Needed: the ground contact for a drone's landing leg, 240 a year.

- It sits under a metal block with a flat underside, in a hole 14 mm across and 10.5 mm deep, square to that face.
- The block is tilted by 10° when the drone stands level, and the ground may slope further. Its underside reaches 23 mm to each side of the hole in the direction of the tilt, and 82 mm to one side square to that; these edges must stay off even ground.
- Standing load 368 N a foot. A hard landing puts 1.47 kN on it, with up to 0.52 kN sideways.
- It should soften the touch, grip wet grass, stone and trailer floors, and not mark them.
- Mud, water and sun. It must stay on when the leg is pulled out of soft ground, and be replaceable in a workshop.

Since the block is tilted and the ground may slope, the contact should look the same from every side. A half ball does that. With a radius of 18 mm it holds the block's edges 14 mm clear of even ground before it is loaded, since the tilt dips them by only 23 × sin 10° = 4 mm.

The load then squashes the ball. Hertz's formula for a ball on a flat, F = 4/3 × E / (1 − 0.5²) × √18 × d^1.5, gives d = 4 mm standing and 11 mm in a hard landing for rubber of 70 Shore A (E about 5.5 MPa). That leaves the edges 3 mm. At 60 Shore A (3.6 MPa) the hard landing would use up all 14 mm, so the foot is ordered at 70 Shore A. The formula is rough at such a depth: a first foot should be pressed to 1.47 kN and measured.

Natural rubber is soft, grips when wet and resists tearing on stones. It is ordered in tan, without carbon black, which would mark floors. Its flat top of 36 mm, less the 14 mm hole, spreads the hard landing to 1,470 / 864 = 1.7 MPa on the block; standing, it is 0.43 MPa. Sun ages natural rubber, so the foot is a wearing part.

A stem of 13.9 mm, 10 long, enters the hole and centres the foot. Alone it would take the side force at 520 / 152 = 3.4 MPa of shear, too much for rubber, so the flat top is glued to the block as well: over the full 36 mm it is 520 / 1,018 = 0.5 MPa. The stem's end is tapered for an easy start, and the glue keeps the foot on when mud pulls. A worn foot is cut off at the block's face and its stem dug out of the hole. Ball and stem are moulded in one piece, with no undercut, so a simple two-part mould does for 240 a year.

The model, in build123d:

```python
"""Foot."""

from build123d import *

FOOT_R = 18
FOOT_STEM_D = 14
FOOT_STEM_L = 10
HIGH = (Align.CENTER, Align.CENTER, Align.MAX)


def polygon(points, plane=Plane.XY):
    """A face through corners (u, v) or (u, v, radius)."""
    with BuildSketch() as sketch:
        Polygon(*[p[:2] for p in points], align=None)
        for u, v, radius in (p for p in points if len(p) > 2 and p[2]):
            fillet(sketch.vertices().sort_by_distance((u, v, 0))[0], radius)
    face = sketch.sketch.face()
    return plane * (face if face.normal_at().Z > 0 else -face)


def turned(profile, mode=Mode.ADD):
    """Revolves corners (r, z) about z."""
    revolve(polygon(profile, Plane.XZ), Axis.Z, mode=mode)


with BuildPart() as foot:
    Sphere(FOOT_R, arc_size2=0, align=HIGH)
    turned([(0, 0), (FOOT_STEM_D / 2 - 0.05, 0), (FOOT_STEM_D / 2 - 0.05, FOOT_STEM_L - 1), (FOOT_STEM_D / 2 - 1, FOOT_STEM_L), (0, FOOT_STEM_L)])

result = foot.part
```
